Each axis of a small robot has a toothed belt whose idler must be moved to tension it. Design the bracket that carries the idler's pin; 1,800 a year.

Datum: pin axis in its working position, on the channel floor; x points along the belt, toward the motor.

- The flat floor is at least 19.3 mm wide each side, with M3 threads at x 0, 15 mm each side.
- The pin has a 12 mm foot and is held by an M3 screw from below, which may not stand proud.
- The idler's flange, 22 mm across, turns 4.3 mm above the floor.
- A fixed block has its face at x −23.5. An M4 screw passes through it 13 mm above the floor and pulls the bracket.
- Travel: 5.5 mm toward the motor to fit the belt, 2.5 mm away to tension it.
- A slide passes overhead, 24 mm above the floor.

The belt pulls with 120 N, 13.7 mm above the floor.

With only 4.3 mm under the wheel, the bracket has to be thin there, yet the adjusting screw pulls 13 mm up. A flat foot with one bent ear does both, so I cut it from 3 mm DC01 steel and bend it once. That leaves 1.3 mm under the idler.

The foot is 38 mm wide and so fits the narrowest channel with 0.3 mm each side. Two slots 3.4 mm wide allow the full 8 mm of travel, and their screws lock the bracket after tensioning. The pin's screw is countersunk from below.

The ear is 14 mm wide and 18 mm high, with an M4 thread through it, about four turns. The screw pulls almost in line with the belt, so the bracket hardly tips. Above the foot the ear bends under 120 N x 10 mm = 1,200 N mm. Its section of 14 x 3² / 6 = 21 mm³ then sees 57 MPa, well inside what mild steel bears.

The part in FreeCAD (millimetres):

```python
"""Idler bracket. The jack screw draws it back by its ear, in the belt's line, to 60 N a strand. Two screws in its slots then clamp it."""

import math
import FreeCAD as App
import Part
from FreeCAD import Vector

BRACKET_L, BRACKET_W, BRACKET_T, BRACKET_SCREWS = 20, 38, 3, 30
SLACKEN, TAKE_UP = 5.5, 2.5  # the idler's way in, so that the belt passes the flanges, and its way out
EAR_OUT, EAR_W, EAR_H, JACK_H = 21, 14, 18, 13  # the bracket's ear, and the jack screw above the floor
CLEARANCE = {2.5: 2.9, 3: 3.4, 4: 4.5, 5: 5.5}
PX = Vector(1, 0, 0)
UP = Vector(0, 0, 1)


def clear(size, at, way, depth, sunk=False):
    d = CLEARANCE[size]
    hole = Part.makeCylinder(d / 2, depth, at, way)
    if sunk:
        sink_d = 2.24 * size
        hole = hole.fuse(Part.makeCone(sink_d / 2, d / 2, (sink_d - d) / 2, at, way))
    return hole


def tapped(size, at, way, depth):
    return Part.makeCylinder(size / 2, depth, at, way)


def pair(pitch, middle=0):
    return [middle - pitch / 2, middle + pitch / 2]


def angle_section(a, b, t, r):
    """Bent sheet: legs a along x and b along z, from the outer corner."""
    c = r + t  # the bend's centre, from both outer faces
    k = math.sqrt(0.5)
    p = [Vector(x, 0, z) for x, z in ((c, 0), (a, 0), (a, t), (c, t), (t, c), (t, b), (0, b), (0, c))]
    inner = Vector(c - r * k, 0, c - r * k)
    outer = Vector(c - c * k, 0, c - c * k)
    edges = [
        Part.LineSegment(p[0], p[1]).toShape(),
        Part.LineSegment(p[1], p[2]).toShape(),
        Part.LineSegment(p[2], p[3]).toShape(),
        Part.Arc(p[3], inner, p[4]).toShape(),
        Part.LineSegment(p[4], p[5]).toShape(),
        Part.LineSegment(p[5], p[6]).toShape(),
        Part.LineSegment(p[6], p[7]).toShape(),
        Part.Arc(p[7], outer, p[0]).toShape(),
    ]
    return Part.Face(Part.Wire(edges))


def slot(x1, x2, y, d):
    r = d / 2
    edges = [
        Part.LineSegment(Vector(x1, y - r, 0), Vector(x2, y - r, 0)).toShape(),
        Part.Arc(Vector(x2, y - r, 0), Vector(x2 + r, y, 0), Vector(x2, y + r, 0)).toShape(),
        Part.LineSegment(Vector(x2, y + r, 0), Vector(x1, y + r, 0)).toShape(),
        Part.Arc(Vector(x1, y + r, 0), Vector(x1 - r, y, 0), Vector(x1, y - r, 0)).toShape(),
    ]
    return Part.Face(Part.Wire(edges))


BRACKET_PIN_HOLE = clear(3, Vector(0, 0, 0), UP, BRACKET_T, sunk=True)
BRACKET_JACK_HOLE = tapped(4, Vector(-EAR_OUT, 0, JACK_H), PX, BRACKET_T)
BRACKET_SLOTS = [slot(-SLACKEN, TAKE_UP, y, CLEARANCE[3]).extrude(UP * BRACKET_T) for y in pair(BRACKET_SCREWS)]


def bracket_foot():
    foot = Part.makeBox(BRACKET_L, BRACKET_W, BRACKET_T, Vector(-BRACKET_L / 2, -BRACKET_W / 2, 0))
    foot = foot.makeFillet(2, [e for e in foot.Edges if e.BoundBox.ZLength > BRACKET_T / 2])
    return foot.cut(BRACKET_SLOTS)


ear = angle_section(EAR_OUT - BRACKET_L / 2, EAR_H, BRACKET_T, BRACKET_T).extrude(Vector(0, EAR_W, 0))
ear.translate(Vector(-EAR_OUT, -EAR_W / 2, 0))

bracket = bracket_foot().fuse(ear).removeSplitter()
bracket = bracket.cut([BRACKET_PIN_HOLE, BRACKET_JACK_HOLE])

result = bracket.removeSplitter()
Part.show(result)
```
